Each digit of a powered hand is closed by a small motor through a worm drive. The digit must stay closed when the current is off. Needed: 750 a year. Distances run along the worm's axis from the housing's rear face.
- Wheel: bronze, 20 teeth, module 0.6, 20° pressure angle, mid-plane at 11.3 mm, centre distance 9.45 mm.
- Rear ball bearing: bore 5 mm, from 0.8 to 3.3.
- Thrust bearing: bore 3 mm, from 16.1 to 19.6; it takes forward thrust.
- Front ball bearing: bore 3 mm, from 20.1 to 22.6.
- The worm goes in from the rear, through an 8.02 mm bore.
- Motor shaft: 3 mm with a flat to 2.5 mm, reaching to 8.5. It gives up to 0.037 N m, and up to 1,230 rpm without load.
- Thrust: 88 N standing, 150 N when an overload clutch slips. Greased.

Holding without current sets the thread. The centre distance leaves a pitch diameter of 2 × 9.45 − 12 = 6.9 mm. One start at module 0.6 then leads by atan(0.6 / 6.9) = 4.97°, which locks if friction is above about 0.08.

The flanks slide under load all the time, so I turn the worm from 16MnCr5, case-harden it and polish it to spare the bronze. The crests are cut to 7.9 mm, so that the thread passes the 8.02 mm bore.

Bearing seats are 4.98 and 2.98 mm, a slip fit for bonding, since a press fit would take up the clearance of such thin rings. A shoulder at 16.1 mm hands the thrust to its bearing. The motor shaft enters a 3.02 mm bore, 8.8 mm deep. Behind the thread a 7 mm hub leaves 2 mm of wall, enough for an M1.6 set screw on the shaft's flat.

CAD program (build123d, mm):

```python
"""Worm. One start, right-handed, hardened and polished; the set screw bears on the flat of the motor's shaft."""

import math
from build123d import *

MODULE = 0.6
PRESSURE = 20
BACKLASH = 0.03
WORM_PITCH_D, WORM_LEAD = 6.9, math.pi * MODULE  # a lead angle under 5 degrees holds the grip without current
WORM_D, WORM_ROOT_D, WORM_NECK_D, WORM_HUB_D = 7.9, WORM_PITCH_D - 2.5 * MODULE, 5.2, 7  # the crests pass the rear bearing's seat
WORM_GAP = WORM_LEAD / 2 + BACKLASH - 2.5 * MODULE * math.tan(math.radians(PRESSURE))  # width of the groove's floor
WORM_START, WORM_HUB, WORM_THREAD, WORM_END, WORM_BORE = 0.4, (3.3, 6.2), (8.2, 15), 22.8, 9.2
WORM_SHOULDER_D = 6
WORM_BORE_D = 3.02
SET_SCREW_Z = 4.8
REAR_BEARING = (5, 8, 2.5)
FRONT_BEARING = (3, 6, 2.5)
THRUST_Z = 16.1
BOND_PLAY = 0.02  # rings this thin are bonded, since a press fit would take up their clearance
AXLE_Z = 11.3
CHAMFER = 0.3
UP = (Align.CENTER, Align.CENTER, Align.MIN)
TO_PALM, TO_BASE = (-90, 0, 0), (180, 0, 0)  # turns that point a part's z to +y and to -z


def turned(profile):
    """A solid of revolution about z from (diameter, z) corners."""
    with BuildPart() as round_part:
        with BuildSketch(Plane.XZ):
            Polygon(*[(d / 2, z) for d, z in profile], align=None)
        revolve(axis=Axis.Z)
    return round_part.part


def drilled(d, depth, mouth=0.0, sink=0.0):
    """A hole down from z = 0 that ends in the drill's point, with a countersink to mouth, sunk so far under the face."""
    cone = max(mouth - d, 0) / 2
    lip = [(max(mouth, d), 1), (max(mouth, d), -sink)] + [(d, -sink - cone)] * (cone > 0) if cone or sink else [(d, 1)]
    return turned([(0, 1), *lip, (d, -depth), (0, -depth - 0.3 * d)])


rear, front, (hub0, hub1), (start, end) = REAR_BEARING[0] - BOND_PLAY, FRONT_BEARING[0] - BOND_PLAY, WORM_HUB, WORM_THREAD
shoulder, lead_in = THRUST_Z, (WORM_D - WORM_NECK_D) / 4
first = AXLE_Z - WORM_LEAD * (0.25 + math.ceil((AXLE_Z - start) / WORM_LEAD + 0.5))
flank = (WORM_D + 0.4 - WORM_ROOT_D) / 2 * math.tan(math.radians(PRESSURE))
with BuildPart() as groove:
    with BuildSketch(Plane.XZ):
        Polygon(*[(d / 2, first + side * half) for d, side, half in ((WORM_ROOT_D, -1, WORM_GAP / 2), (WORM_D + 0.4, -1, WORM_GAP / 2 + flank),
                                                                     (WORM_D + 0.4, 1, WORM_GAP / 2 + flank), (WORM_ROOT_D, 1, WORM_GAP / 2))], align=None)
    sweep(path=Edge.make_helix(WORM_LEAD, WORM_LEAD, WORM_PITCH_D / 2, center=(0, 0, first)), is_frenet=True)
with BuildPart() as worm:
    add(turned([(0, start), (WORM_NECK_D, start), (WORM_D, start + lead_in), (WORM_D, end - lead_in), (WORM_NECK_D, end), (0, end)]))
    for turn in range(math.ceil((end - first) / WORM_LEAD + 0.4)):
        add(Pos(0, 0, turn * WORM_LEAD) * groove.part, mode=Mode.SUBTRACT)
    add(turned([(0, WORM_START), (rear - 2 * CHAMFER, WORM_START), (rear, WORM_START + CHAMFER), (rear, hub0), (WORM_SHOULDER_D, hub0), (WORM_HUB_D, hub0 + 0.5), (WORM_HUB_D, hub1 - 0.5),
                (WORM_SHOULDER_D, hub1), (WORM_NECK_D, hub1), (WORM_NECK_D, shoulder - CHAMFER), (WORM_NECK_D - 2 * CHAMFER, shoulder), (front, shoulder),
                (front, WORM_END - CHAMFER), (front - 2 * CHAMFER, WORM_END), (0, WORM_END)]))
    with Locations(Location((0, 0, WORM_START), TO_BASE)):
        add(drilled(WORM_BORE_D, WORM_BORE - WORM_START, WORM_BORE_D + CHAMFER), mode=Mode.SUBTRACT)
    with Locations(Location((0, 0, SET_SCREW_Z), TO_PALM)):
        Cylinder(0.8, WORM_D, align=UP, mode=Mode.SUBTRACT)

result = worm.part
```
